The landing legs of a 9 kg drone are screwed to the sides of a plastic hull with 2 mm walls. The hull is split at mid-height, right behind each leg. This part sits inside and takes the leg's screws.

- Datum: the seam line on the wall's inner face, at the leg's middle.
- Four M4 x 16 screws enter at ±23 mm along the hull and ±6 mm in height. They pass a 6 mm flange and the wall first.
- Above and below the seam the wall leans inward by 1°.
- Ribs leave a space 58 mm long and 20.6 mm high.
- In a 3 g landing the leg levers on its flange and pulls the two lower screws with 990 N together.
- The screws cannot be reached from inside once the hull is shut.

Four loose nuts could not be held in a closed hull, and each would press on a small patch of plastic. One tapped plate spreads the pull and bridges the seam.

I use 6061-T6, 56 x 20 x 6 mm, which drops into the space between the ribs. They do not stop it from moving inward, so it is glued to the lower half's wall before the hull is shut. Two M4 screws through that wall keep its holes in line while the glue sets. Six millimetres gives the M4 threads one and a half diameters of hold for about 500 N each. A 16 mm screw reaches right through it after 8 mm of flange and wall.

The walls lean 1° each way from the seam, so a flat plate would touch only along its upper and lower edges and stand 0.17 mm off the seam. The face is therefore a shallow ridge that falls away 1° above and below. That shape is the same along the whole length, so it comes from an extruded strip, which is sawn, drilled and tapped.

CAD program (CadQuery, mm):

```python
"""Nut plate. Backs a leg socket across the hull's seam."""

from math import radians, tan
import cadquery as cq

M4 = 4
LEG_SCREWS = [(y, z) for y in (23, -23) for z in (6, -6)]
NUT_PLATE = (56, 20, 6)


def nut_plate_section():
    lean = NUT_PLATE[1] / 2 * tan(radians(1))
    return [(0, 0), (-lean, NUT_PLATE[1] / 2), (-NUT_PLATE[2], NUT_PLATE[1] / 2), (-NUT_PLATE[2], -NUT_PLATE[1] / 2), (-lean, -NUT_PLATE[1] / 2)]


plate = (
    cq.Workplane("XZ")
    .polyline(nut_plate_section())
    .close()
    .extrude(NUT_PLATE[0] / 2, both=True)
    .copyWorkplane(cq.Workplane("YZ", origin=(1, 0, 0)))
    .pushPoints(LEG_SCREWS)
    .hole(M4, 8)
)

result = plate
```
